- Locks a slide-in power supply in its bay and frees it by thumb.
- Datum: x = 0 on the inside of the case's right wall, outward positive; y = 0 on the front panel's face, inward positive; z = 0 at the latch's mid-height.
- Wall: 1.0 mm steel, with two slots 2.7 high, 13.1 apart, y 6 to 16.2. Two 2.5 mm rivets at (y, z) 47.6, 2.2 and 62.9, -0.8.
- Panel window: x -4.8 to 0, 17.6 high.
- Bay: recess in its side wall with its front edge at y 6.5. The catch stands 2 to 3 mm outside the case and must go in flush.
- Thumb paddle: root at y -12.4, mid-plane x -5.5; its slot is 6.3 x 1.1, with a 2.6 wide snap nub 11.2 to 12.8 from the root.
- At most 30 N at the thumb, y -22. By mistake, 150 N pull while locked.
- 50,000 a year.

One leaf can be catch, spring and paddle carrier, with no pivot to fit. It is stamped and bent from soft 420 stainless strip, 1.0 mm thick, then hardened to about 45 HRC.

Two teeth are folded from its edges and stand 2.2 mm outside the wall. Their ramps, at about 27 degrees, let the bay push them in. Their front faces are square and hold. A pull on them turns the leaf outward, against the wall, which tends to keep the latch engaged; the 150 N must still be tested.

The window lets the leaf move 3.8 mm. If it turns about y = 28, the teeth end 0.3 mm inside the wall's outer face.

The leaf bends in a waist 8 mm wide, which lowers the thumb force. A flat leaf would lie on the wall but not press on it when locked. So the waist has a set of 2 degrees outward, bent at y = 31 before hardening, which is 31 x sin 2° = 1.1 mm at the window. The program draws the leaf free, with this set; once riveted, the wall presses it back nearly flat, and the teeth stand out by the 2.2 mm above. The thumb then bends the leaf 3.8 + 1.1 = 4.9 mm at the window. For a strip held at the first rivet I estimate 15 N, still to be tested. The stress in the waist is 15 x 63 / 1.33 = 711 MPa, which calls for the hardened steel.

In front of the panel the leaf steps inward, and a 6 mm tongue with a hole takes the paddle.

CAD program (CadQuery, mm):

```python
"""Latch spring."""

from math import cos, dist, radians, sin
import cadquery as cq

SHEET = 1.0
LATCH_RIVETS, LATCH_RIVET = [(47.6, 21), (62.9, 18)], (2.5, 3.8)
RIVET_PLAY = 0.1
LATCH_Z, LATCH_WIDTH, LATCH_SHEET, LATCH_BEND = 18.8, 16, 1.0, 1.5
LATCH_KNEE, LATCH_STEP = -11.3, 5
LATCH_END = 67.5
WAIST_Y = (26, 45)
WAIST_WIDTH = 8
LATCH_SET, SET_Y = 2, 31  # degrees that the free leaf stands further out, and where it is bent
TONGUE_WIDTH = 6
TONGUE_LENGTH = 14.5
NUB_X = (-12.8, -11.2)
NUB_WIDTH = 2.6
TOOTH_Y, TOOTH_PITCH, TOOTH_OUT = (6.8, 14.8), 14, 2.2
RAMP_Y, RAMP_TURN = (9.5, 12.8), 40  # the ramp runs on so far round the tooth's bend, to end inside the wall
PADDLE_Y = -12.4
PLAY = 0.1


def span(middle, size):
    return middle - size / 2, middle + size / 2


def block(x, y, z):
    """A box between limits."""
    size = [abs(b - a) for a, b in (x, y, z)]
    return cq.Workplane("XY").box(*size, centered=False).translate((min(x), min(y), min(z)))


def fold(axis, limits, path, t=LATCH_SHEET, r=LATCH_BEND):
    """Sheet whose middle follows the path, bent square about the axis."""
    start, corner, end = path
    a, b = dist(start, corner), dist(end, corner)
    m, bend = t / 2, r + t / 2

    def at(i, j):
        """The point i along the first leg and j along the second, from the corner."""
        return tuple(c + (p - c) * i / a + (q - c) * j / b for p, c, q in zip(start, corner, end))

    if axis == "z":
        plane = cq.Workplane("XY", origin=(0, 0, limits[0]))
    else:
        plane = cq.Workplane("XZ", origin=(0, limits[1], 0))
    return (
        plane.moveTo(*at(a, -m))
        .lineTo(*at(bend, -m))
        .tangentArcPoint(at(-m, bend), relative=False)
        .lineTo(*at(-m, b))
        .lineTo(*at(m, b))
        .lineTo(*at(m, bend))
        .tangentArcPoint(at(bend, m), relative=False)
        .lineTo(*at(a, m))
        .close()
        .extrude(limits[1] - limits[0])
    )


t, r = LATCH_SHEET, LATCH_BEND
m, slit, tip = t / 2, 1.2 * t, SHEET + TOOTH_OUT
root, knee, inner = TOOTH_PITCH / 2 - m - r - m, LATCH_KNEE + m, -m - LATCH_STEP
fork = inner + r + t

latch = fold("z", span(0, LATCH_WIDTH), [(-m, LATCH_END), (-m, knee), (fork, knee)])
latch = latch.union(
    fold("z", span(0, TONGUE_WIDTH), [(fork, knee), (inner, knee), (inner, PADDLE_Y - TONGUE_LENGTH)])
)
for s in (-1, 1):
    arm = sorted((s * (TONGUE_WIDTH / 2 + slit), s * LATCH_WIDTH / 2))
    latch = latch.union(fold("z", arm, [(fork, knee), (inner, knee), (inner, -6.5)]))
    latch = latch.cut(block((-t, 0), (TOOTH_Y[0] - slit, TOOTH_Y[1] + slit), (s * root, s * LATCH_WIDTH)))
    latch = latch.union(
        fold("y", TOOTH_Y, [(-m, s * root), (-m, s * TOOTH_PITCH / 2), (tip, s * TOOTH_PITCH / 2)])
    )
    sections = []
    for y, turn in ((RAMP_Y[1], 0), (TOOTH_Y[1], radians(RAMP_TURN))):  # the ramp's nose, square to the sheet
        outline = [(-k * sin(turn), k * cos(turn)) for k in (r - m, r + t + m)] + [(t, r + 2 * t), (t, r - m)]
        points = [cq.Vector(r + u, y, s * (root + m + v)) for u, v in outline][::s]
        sections.append(cq.Wire.makePolygon(points, close=True))
    latch = latch.cut(cq.Workplane(obj=cq.Solid.makeLoft(sections, True)))

# lead-in ramps
ramps = (
    cq.Workplane("XY")
    .polyline([(tip, RAMP_Y[0]), (r, RAMP_Y[1]), (r, TOOTH_Y[1]), (tip, TOOTH_Y[1])])
    .close()
    .extrude(LATCH_WIDTH / 2, both=True)
)
latch = latch.cut(ramps)

waist = (
    cq.Workplane("YZ")
    .pushPoints([(sum(WAIST_Y) / 2, s * LATCH_WIDTH / 2) for s in (-1, 1)])
    .slot2D(WAIST_Y[1] - WAIST_Y[0], LATCH_WIDTH - WAIST_WIDTH)
    .extrude(-t)
)
latch = latch.cut(waist)

# for the paddle's nub
latch = latch.cut(
    block(
        span(inner, t),
        (PADDLE_Y + NUB_X[0] - 2 * PLAY, PADDLE_Y + NUB_X[1] + 2 * PLAY),
        span(0, NUB_WIDTH + 0.6),
    )
)

rivets = (
    cq.Workplane("YZ")
    .pushPoints([(y, z - LATCH_Z) for y, z in LATCH_RIVETS])
    .circle((LATCH_RIVET[0] + RIVET_PLAY) / 2)
    .extrude(-t)
)
latch = latch.cut(rivets)

# the set, in the waist's straight part: the leaf is drawn free, and the wall presses it back
front = block((-2 * LATCH_STEP, LATCH_STEP), (-LATCH_END, SET_Y), (-LATCH_WIDTH, LATCH_WIDTH))
bent = latch.intersect(front).rotate((-t, SET_Y, 0), (-t, SET_Y, 1), LATCH_SET)
latch = latch.cut(front).union(bent)

result = latch
```
